Design the rotating body that carries the shoulder of a floor-standing welding arm. Measure from the swivel axis and the swivel reducer's mounting face, which looks down. That reducer has a 186 mm spigot and twelve M10 screws on 204 mm; its motor (110 mm pilot, four M8 on 145 mm) stands upright, 68 mm above the face. The shoulder axis lies 150 mm forward and 337 mm up, with an equal reducer facing sideways 68 mm from the centre plane and an equal motor seated on that plane. Between each motor and its reducer sits a 116 mm holder for the shaft seal, 10 mm from the motor's face. Below, a drum of 346 mm bore and 380 mm outside, whose rim stands 9 mm above the face, holds a 24 mm cable loop, which must pass up to both motors and out to the arm. After half a turn, at 210 mm radius and 22 mm below the face, the body pushes a stop slide at the back, whose buffer resists with 34 kN. Two shoulder buffers press on it with 60 kN, 141 mm from the shoulder axis. We build 3,000 a year.

The buffers put 60 kN × 0.141 m = 8.5 kN m into the body, and both reducers must stay true to each other, so one casting holds both instead of a bolted bracket. Ductile iron suits the blows on the stop lugs, and sand casting allows the cored room under the deck.

The swivel motor stands in a 176 mm well. The cables run round that well, under an 11 mm deck wall, to a hatch for the motor leads and an outlet box for the arm. The upright leans forward to the shoulder axis, wraps the motor like a scoop, and has a buttress on the reducer side.

A dog 28 mm wide hangs under the brim to push the slide. Each reducer bore and its motor pilot are machined from the same side, so that the gear on the motor shaft runs true in the reducer. Three M12 threads take lifting eyes.

CAD program (CadQuery, mm):

```python
"""Turret. The origin lies on the swivel axis, 168 mm below the swivel reducer's mounting face; forward is -X, and the shoulder reducer faces +Y."""

import math
import cadquery as cq

SHOULDER_X, SHOULDER_Z = -150, 505
SHOULDER = (SHOULDER_X, SHOULDER_Z)
CENTRE = (0, 0)
DRAFT = 1.5
STOCK = 3
LEAD = 0.5
H7 = 0.02
RAMP, RAMP_ANGLE = 3, 20  # the cone over which an O-ring enters its bore
PITCH = {5: 0.8, 8: 1.25, 10: 1.5, 12: 1.75}
TAP_DRILL = {5: 4.2, 8: 6.8, 10: 8.5, 12: 10.2}
WAYS = {"+X": (1, 0, 0), "-X": (-1, 0, 0), "+Y": (0, 1, 0), "-Y": (0, -1, 0), "+Z": (0, 0, 1), "-Z": (0, 0, -1)}


def spot(side, level, u=0, v=0):
    return cq.Vector(*{"X": (level, u, v), "Y": (u, level, v), "Z": (u, v, level)}[side[-1]])


def polar(r, angle, at=CENTRE):
    return at[0] + r * math.cos(math.radians(angle)), at[1] + r * math.sin(math.radians(angle))


def ring(d, count, start=0, at=CENTRE):
    return [polar(d / 2, start + k * 360 / count, at) for k in range(count)]


def grid(us, vs):
    return [(u, v) for u in us for v in vs]


def disc(d, at=CENTRE):
    return [(*at, d / 2)]


def oblong(u0, u1, v0, v1, r):
    return [(u0 + r, v0 + r, r), (u1 - r, v0 + r, r), (u1 - r, v1 - r, r), (u0 + r, v1 - r, r)]


def square(size, r, at=CENTRE):
    return oblong(at[0] - size / 2, at[0] + size / 2, at[1] - size / 2, at[1] + size / 2, r)


def inset(rim, by):
    return [(u, v, r - by) for u, v, r in rim]


def arcs(rim):
    """Start, middle and end of the arc that each circle gives to the rim."""
    normals = [math.degrees(math.atan2(b[1] - a[1], b[0] - a[0]) - math.acos((a[2] - b[2]) / math.dist(a[:2], b[:2])))
               for a, b in zip(rim, rim[1:] + rim[:1])]
    out = []
    for (u, v, r), first, last in zip(rim, normals[-1:] + normals, normals):
        sweep = (last - first) % 360 if r > 0 else -((first - last) % 360)
        out.append([polar(r, first + sweep * k / 2, (u, v)) for k in range(3)])
    return out


def outline(rim, side="Z", level=0):
    if len(rim) == 1:
        return cq.Wire.makeCircle(rim[0][2], spot(side, level, *rim[0][:2]), spot(side, 1))
    bows = [[spot(side, level, *p) for p in arc] for arc in arcs(rim)]
    return cq.Wire.assembleEdges([edge for a, b in zip(bows, bows[1:] + bows[:1])
                                  for edge in (cq.Edge.makeThreePointArc(*a), cq.Edge.makeLine(a[2], b[0]))])


def seats(side, level, spots):
    """Places on a face: z points to that side."""
    return [cq.Location(cq.Plane(spot(side, level, *at), spot(side, 0, 1, 0), cq.Vector(*WAYS[side]))) for at in spots]


def slab(rim, axis, start, end, draft=DRAFT, edge=0):
    """The rim drawn from start to end, narrowing by the draft, with its far edge rounded."""
    if draft:
        far = inset(rim, abs(end - start) * math.tan(math.radians(draft)))
        solid = cq.Solid.makeLoft([outline(rim, axis, start), outline(far, axis, end)], True)
    else:
        solid = cq.Solid.extrudeLinear(outline(rim, axis, start), [], spot(axis, end - start))
    body = cq.Workplane(obj=solid)
    if edge:
        body = body.faces((">" if end > start else "<") + axis[-1]).edges().fillet(edge)
    return body


def smooth_loft(outlines):
    return cq.Workplane(obj=cq.Solid.makeLoft([cq.Face.makeFromWires(w).outerWire() for w in outlines]))


def blend(part, solid, radius):
    """Adds the solid to the part, with a fillet where the two meet."""
    old = cq.Compound.makeCompound(part.edges().vals() + solid.edges().vals())
    return (
        part.union(solid)
        .edges()
        .filter(lambda e: old.distance(cq.Vertex.makeVertex(*e.positionAt(0.4).toTuple())) > 0.01)
        .fillet(radius)
    )


def faced(side, level, rim, stock=STOCK + 1):
    return slab(rim, side, level, level + sum(WAYS[side]) * stock, 0)


def pocket(side, level, rim, depth):
    return slab(rim, side, level, level - sum(WAYS[side]) * depth, 0)


def turned(places, profile):
    """A round cutter at each place, from the radius and height along its wall."""
    tool = cq.Workplane("XZ").polyline(profile).close().revolve(360, (0, 0, 0), (0, 1, 0)).val()
    return cq.Workplane().newObject([tool.moved(place) for place in places])


def bored(places, d, depth):
    r = d / 2
    return turned(places, [(0, 0), (r + LEAD, 0), (r, -LEAD), (r, -depth), (0, -depth)])


def ramped(places, d):
    """O-ring lead-in"""
    r = d / 2
    return turned(places, [(0, 0), (r + RAMP * math.tan(math.radians(RAMP_ANGLE)), 0), (r, -RAMP), (0, -RAMP)])


def relieved(places, d, depth):
    return turned(places, [(0, 1), (d / 2, 1), (d / 2, -depth), (0, -depth)])


def drilled(places, d, depth, core, drill):
    """A hole of diameter d, above a core hole with a drill point."""
    r, point = d / 2, math.tan(math.radians(20))
    return turned(places, [(0, 1), (r, 1), (r, -depth), (core, -depth), (core, -drill), (0, -drill - core * point)])


def tapped(places, d, depth):
    return drilled(places, d, depth, TAP_DRILL[d] / 2, depth + 3 * PITCH[d])


def reamed(places, d, depth, run_out=2):
    return drilled(places, d, depth, d / 2 - 0.1, depth + run_out)


LARGE_SPIGOT, LARGE_DEPTH, LARGE_CASE_CIRCLE = 186, 25, 204  # RV-125N size
CASE_SCREWS = 12
MOTOR_PILOT, MOTOR_CIRCLE = 110, 145
MOTOR_WALL = 26
HOLDER_D = 116
HOLDER_Z = 10


def case_holes(at=CENTRE):
    return ring(LARGE_CASE_CIRCLE, CASE_SCREWS, 15, at)


def motor_holes(at=CENTRE, turn=0):
    return ring(MOTOR_CIRCLE, 4, 45 + turn, at)


def motor_bores(side, face, at=CENTRE):
    """The seat of the seal holder and the motor's pilot."""
    out = sum(WAYS[side])
    return [bored(seats(side, face + out * MOTOR_WALL, [at]), HOLDER_D, MOTOR_WALL - HOLDER_Z),
            relieved(seats(side, face + out * HOLDER_Z, [at]), MOTOR_PILOT, HOLDER_Z + 4)]


def clip_screw(at, bore, turn):
    """Where the screw of a P-clip stands, whose loop lies over at."""
    return polar(bore / 2 + 9, turn, at)


BUFFER_D, BUFFER_LENGTH, BUFFER_STUD = 25, 45, 10
STUD_LENGTH = 8
LUG_LENGTH, BUFFER_GAP = 30, 3


def radial_block(centre, angle, inner, outer, start, end, corner=4):
    """An oblong from one radius to another, which reaches from start to end across the ray at that angle."""
    return [(*polar(v, angle + 90, polar(u, angle, centre)), r) for u, v, r in oblong(inner, outer, *sorted((start, end)), corner)]


def buffer_places():
    """Each buffer stands square on the drafted face of its lug."""
    level, lean = STOP_FACE + BUFFER_GAP + BUFFER_D / 2, math.tan(math.radians(DRAFT))
    return [cq.Location(cq.Plane(spot("Y", level, *polar(BUFFER_LENGTH, angle + turn, polar(STOP_R, angle, SHOULDER))),
                                 normal=spot("Y", lean, *polar(1, angle - turn))))
            for angle, turn in zip(STOP_ANGLES, (-90, 90))]


def stop_lugs(root=8):
    half = BUFFER_D / 2
    near = BUFFER_LENGTH - (root + BUFFER_GAP + half) * math.tan(math.radians(DRAFT))
    return [slab(radial_block(SHOULDER, angle, STOP_R - half - 2, STOP_R + half + 2, way * near, way * (near + LUG_LENGTH), 3),
                 "Y", STOP_FACE - root, STOP_FACE + BUFFER_GAP + 2 * half + 1, edge=1) for angle, way in zip(STOP_ANGLES, (-1, 1))]


POWER_CLIP = 24
DRUM_BORE = 346
BOX_TOP = 142
SWIVEL_MOTOR_Z, SWIVEL_CASE_Z = 236, 168
LOOP_R = 151
LOOP_ANGLE = -10
DECK_CLIP_Z = 193
CLIP_BOSS = 16
LOOP_SCREW = clip_screw(polar(LOOP_R, LOOP_ANGLE), POWER_CLIP, LOOP_ANGLE + 180)
STOP_TOP = 162
DOG_WIDE = 28
ZERO_PIN, SWIVEL_ZERO = 6, (0, 171)  # at each main axis's zero, a pin passes through one link into the other
BRIM_R, BRIM_Z, BRIM_TOP, COLLAR_R, COLLAR_TOP, DECK_TOP, TURRET_WALL = 223, 179, 196, 189, 231, 292, 11
DECK = [(0, 0, 184), (-98, -121, 30), (142, -106, 45), (20, 0, 192), (142, 106, 45), (-98, 121, 30)]
WELL_D, HUB_D = 176, 228
LOOP_ROOF, ROOF_THICK, ROOF = COLLAR_TOP - TURRET_WALL, 6, [oblong(-220, 220, -220, -55, 5), oblong(-220, -100, -220, 220, 5)]  # over the harness loop
SHOULDER_MOTOR_Y, SHOULDER_CASE_Y, BUTTRESS_Y, CHEEK_R, SCOOP_R = 0, 68, 100, 127, 103
CHEEK_FOOT = [(SHOULDER_CASE_Y + STOCK, -160), (15, -174), (-40, -170), (-95, -146), (-148, -100)]  # y, and x of the front wall
SIDE_PAD_Y, SIDE_PAD_HOLES = -164, grid((-96, -16), (250, 278))
OUTLET_BOX, OUTLET_TOP = oblong(-100, 95, 100, 240, 25), 300
OUTLET_MOUTH = oblong(-78, 72, 156, 220, 14)
OUTLET_SCREWS = grid((-68, 63), (147, 228))
HATCH, HATCH_TOP, HOOD = oblong(118, 166, -52, 52, 12), 295, oblong(100, 184, -76, 76, 14)
HOOD_SCREWS = grid((112, 172), (-64, 64))
DOG, DOG_FOOT, DOG_ROOT, DOG_ROOT_Z = oblong(-221, -198, -DOG_WIDE / 2, DOG_WIDE / 2, 3), BOX_TOP + 4, oblong(-222, -190, -20, 20, 8), STOP_TOP + 2
SWIVEL_MOTOR_TURN = -30  # leaves one motor screw under the cheek, below a channel for the driver
SWIVEL_MOTOR_SCREWS = motor_holes(turn=SWIVEL_MOTOR_TURN)
CHEEK_EYE, CHEEK_EYE_Z, DECK_EYES, DECK_EYE_Z = (-122, 24), 638, grid((160,), (-120, 120)), DECK_TOP + 2  # M12, for three lifting eyes
SHOULDER_ZERO = (-19, 150)
STOP_R, STOP_ANGLES, STOP_FACE = 141, (-23.5, -110.5), SHOULDER_CASE_Y + STOCK  # the angles are those of the buffers' noses
TURRET_EARTH, TURRET_EARTH_Z = (-55, 207), 198  # in the outlet box
SWIVEL_GREASE, SHOULDER_GREASE = [polar(76, SWIVEL_MOTOR_TURN - 90)], [polar(82, 90, SHOULDER)]  # inlets; the outlets lie behind the carriers
SWIVEL_PILOT, SHOULDER_PILOT = seats("-Z", SWIVEL_CASE_Z, [CENTRE]), seats("+Y", SHOULDER_CASE_Y, [SHOULDER])
TURRET_CUTS = [
    faced("-Z", SWIVEL_CASE_Z, disc(HUB_D + 8)),  # swivel flange
    bored(SWIVEL_PILOT, LARGE_SPIGOT + H7, LARGE_DEPTH + 3),
    ramped(SWIVEL_PILOT, LARGE_SPIGOT + H7),
    *motor_bores("-Z", SWIVEL_MOTOR_Z),
    pocket("-Z", BRIM_Z, oblong(-35, 35, 239.4, 264, 11), 22),  # gate
    faced("+Y", SHOULDER_CASE_Y, disc(232, SHOULDER)),  # shoulder flange
    bored(SHOULDER_PILOT, LARGE_SPIGOT + H7, LARGE_DEPTH + 3),
    ramped(SHOULDER_PILOT, LARGE_SPIGOT + H7),
    *motor_bores("+Y", SHOULDER_MOTOR_Y, SHOULDER),
    tapped(seats("-Z", SWIVEL_CASE_Z, case_holes()), 10, 21),  # swivel case screws
    tapped(seats("+Y", SHOULDER_CASE_Y, case_holes(SHOULDER)), 10, 21),  # shoulder case screws
    tapped(seats("-Z", SWIVEL_MOTOR_Z - MOTOR_WALL, SWIVEL_GREASE), 8, 32),  # swivel grease inlet
    tapped(seats("+Y", SHOULDER_MOTOR_Y + MOTOR_WALL, SHOULDER_GREASE), 8, 32),  # shoulder grease inlet
    reamed(seats("+Y", 63, [(SHOULDER_X + SHOULDER_ZERO[0], SHOULDER_Z + SHOULDER_ZERO[1])]), ZERO_PIN, 41),  # shoulder zero pin
]
TURRET_BACK_FACES = [
    faced("+Z", SWIVEL_MOTOR_Z, disc(170)),  # swivel motor face
    faced("-Y", SHOULDER_MOTOR_Y, disc(170, SHOULDER)),  # shoulder motor face
]
TURRET_JIG = [
    tapped(seats("-Y", SHOULDER_MOTOR_Y, motor_holes(SHOULDER)), 8, 18),  # shoulder motor screws
    tapped(seats("+Z", OUTLET_TOP, OUTLET_SCREWS), 5, 12),  # outlet lid screws
    tapped(seats("+Z", HATCH_TOP, HOOD_SCREWS), 5, 17),  # hood screws
    tapped(seats("-Y", SIDE_PAD_Y, SIDE_PAD_HOLES), 8, 12),  # accessory holes
    tapped(seats("+Z", DECK_CLIP_Z, [LOOP_SCREW]), 5, 16),  # deck clip screw
    tapped(seats("+Z", TURRET_EARTH_Z, [TURRET_EARTH]), 5, 11),  # earth screw
    tapped(seats("+Z", SWIVEL_MOTOR_Z, SWIVEL_MOTOR_SCREWS), 8, 18),  # swivel motor screws
    tapped(seats("+Z", CHEEK_EYE_Z, [CHEEK_EYE]), 12, 22),  # cheek lifting eye
    tapped(seats("+Z", DECK_EYE_Z, DECK_EYES), 12, 22),  # deck lifting eyes
    reamed(seats("-X", 1 - BRIM_R, [SWIVEL_ZERO]), ZERO_PIN, 33),  # swivel zero pin
]


def turret_cheek():
    """The upright that leans forward and wraps the shoulder motor like a scoop."""
    low = DECK_TOP - 8
    scoop = smooth_loft([outline([(*SHOULDER, SCOOP_R), (x + 26, low - 14, 3), (-40, low - 14, 3)], "Y", y - 6) for y, x in CHEEK_FOOT])
    cheek = (
        smooth_loft([outline([(*SHOULDER, CHEEK_R), (x + 3, low, 3), (80, low, 3)], "Y", y) for y, x in CHEEK_FOOT])
        .intersect(slab([(90, 270, 5), (90, 660, 5), (8, 640, 10), (-108, 325, 40), (-141, 270, 5)], "X", -300, 120, 0))
        .cut(scoop.intersect(slab(square(900, 5, SHOULDER), "Y", -STOCK, -200, 0)))
        .cut(slab([(-85, -200, 10), (150, -200, 10), (150, -20, 10), (-110, -50, 40)], "Z", 260, 700, 0))
        .cut(slab([(-140, 312, 14), (-118, 312, 14), (-118, 372, 14), (-180, 372, 14)], "Y", -20, 46, 2, 6))
    )
    cheek = blend(cheek, slab(oblong(-186, -152, 22, 64, 6), "Z", 615, 668, 3, 3), 6)  # zero pin lug
    return (
        cheek.union(slab(disc(38, CHEEK_EYE), "Z", 612, CHEEK_EYE_Z, 3, 2))
        .union(slab([(-105, low + 6, 8), (84, low + 6, 8), (18, 432, 12), (*SHOULDER, -163), (-105, 338, 8)], "Y", 50, BUTTRESS_Y, edge=5))  # buttress
    )


def turret_skin():
    brim_points = [(0, BRIM_Z), (BRIM_R, BRIM_Z), (BRIM_R - 0.5, BRIM_TOP), (COLLAR_R, BRIM_TOP + 3), (COLLAR_R - 1, COLLAR_TOP), (0, COLLAR_TOP)]
    brim = (
        cq.Sketch()
        .polygon([*brim_points, brim_points[0]])
        .vertices(cq.selectors.BoxSelector((100, 0, -1), (200, 300, 1)))
        .fillet(13)
        .reset()
        .vertices(cq.selectors.BoxSelector((220, BRIM_Z + 1, -1), (230, 300, 1)))
        .fillet(6)
        .reset()
    )
    skin = cq.Workplane("XZ").placeSketch(brim).revolve(360, (0, 0, 0), (0, 1, 0))
    skin = blend(skin, slab(DECK, "Z", BRIM_Z + 5, DECK_TOP, 1.2, 5), 10)
    skin = blend(skin, slab(OUTLET_BOX, "Z", BRIM_Z, OUTLET_TOP, 1.2), 6)
    skin = blend(skin, slab(inset(HOOD, -2), "Z", DECK_TOP - 5, HATCH_TOP, 5), 2)
    skin = skin.union(slab(oblong(-114, 12, 222, DECK_TOP - 2, 6), "Y", -128, SIDE_PAD_Y, edge=2)).union(turret_cheek())
    for lug in stop_lugs():
        skin = skin.union(lug)
    skin = skin.union(slab(DOG_ROOT, "Z", BRIM_Z, DOG_ROOT_Z, 1.2)).union(slab(DOG, "Z", DOG_ROOT_Z, DOG_FOOT, 1.2))
    for at in DECK_EYES:
        skin = skin.union(slab(disc(30, at), "Z", DECK_TOP - 2, DECK_EYE_Z, 10))
    skin = skin.cut(slab(disc(18, SWIVEL_MOTOR_SCREWS[1]), "Z", DECK_TOP, CHEEK_EYE_Z, 0))

    # the swivel motor's well and the niche above it
    well_points = [(0, SWIVEL_MOTOR_Z + STOCK), (WELL_D / 2, SWIVEL_MOTOR_Z + STOCK), (WELL_D / 2 + 2, 325), (68, 385), (64, 440), (44, 490), (0, 500)]
    well = (
        cq.Sketch()
        .polygon([*well_points, well_points[0]])
        .vertices(cq.selectors.BoxSelector((1, 300, -1), (200, 600, 1)))
        .fillet(40)
        .reset()
    )
    return (
        skin.cut(cq.Workplane("XZ").placeSketch(well).revolve(360, (0, 0, 0), (0, 1, 0)))
        .cut(slab(oblong(-30, 30, 242, 278, 10), "X", -200, -177, 5))  # front recess
        .cut(slab(oblong(-240, -166, 106, 200, 12), "Z", BRIM_TOP + 14, BRIM_Z - 1))  # room for the lower arm while its buffer folds
    )


def turret_hub():
    return (
        slab(disc(HUB_D + 4), "Z", SWIVEL_MOTOR_Z - 8, SWIVEL_CASE_Z - STOCK)
        .union(slab(disc(WELL_D + 2 * TURRET_WALL + 2), "Z", SWIVEL_MOTOR_Z - 10, DECK_TOP - 4, 0))
        .union(slab([(*LOOP_SCREW, CLIP_BOSS / 2), (*polar(102, LOOP_ANGLE), 11)], "Z", DECK_CLIP_Z, DECK_CLIP_Z - 14))
        .cut(slab(disc(WELL_D + 8), "Z", SWIVEL_MOTOR_Z, DECK_TOP, 0))
    )


def gear_chamber(side, case, motor, at=CENTRE):
    """The cored room between a main motor and its reducer."""
    out = sum(WAYS[side])
    wide = slab(disc(LARGE_SPIGOT - 6, at), side, case + out * 8, motor + out * MOTOR_WALL, 0)
    return wide.union(slab(disc(MOTOR_PILOT - 6, at), side, case, motor - out * 8, 0))


def turret_room(hub):
    """The hollow under the deck, through which the harness runs."""
    roof = DECK_TOP - TURRET_WALL
    room = (
        slab(disc(DRUM_BORE), "Z", BRIM_Z - 20, LOOP_ROOF, 0, 6)
        .union(slab(disc(DRUM_BORE + 6), "Z", BRIM_Z - 20, BRIM_Z + 10, 0))  # round the lip of the drum's liner
        .union(slab(inset(DECK, TURRET_WALL + 1), "Z", BRIM_TOP, roof, 1.2, 5))
        .union(slab(inset(OUTLET_BOX, TURRET_WALL + 1), "Z", BRIM_TOP - 4, roof - 1, 1.2, 5))
        .union(slab(OUTLET_MOUTH, "Z", roof - 10, OUTLET_TOP + 5, 0))
        .union(slab(HATCH, "Z", roof - 10, HATCH_TOP + 5, 0))
    )
    for rim in ROOF:
        room = room.cut(slab(rim, "Z", LOOP_ROOF, LOOP_ROOF + ROOF_THICK, 0))
    room = room.cut(hub)
    for at in DECK_EYES:
        room = room.cut(slab(disc(30, at), "Z", DECK_TOP, DECK_TOP - 32, 3))
    return (
        room.cut(slab(disc(WELL_D + 16), "Z", SWIVEL_MOTOR_Z - 5, DECK_TOP, 0))
        .cut(slab(disc(18, TURRET_EARTH), "Z", BRIM_Z + 5, TURRET_EARTH_Z, 3))
        .union(gear_chamber("-Z", SWIVEL_CASE_Z, SWIVEL_MOTOR_Z))
    )


hub = turret_hub()
turret = (
    turret_skin()
    .union(hub)
    .cut(turret_room(hub))
    .cut(gear_chamber("+Y", SHOULDER_CASE_Y, SHOULDER_MOTOR_Y, SHOULDER))
)
buffer_studs = tapped(buffer_places(), BUFFER_STUD, STUD_LENGTH + 3)
for tool in [*TURRET_CUTS, *TURRET_BACK_FACES, *TURRET_JIG, buffer_studs]:
    turret = turret.cut(tool, clean=False)

result = turret
```
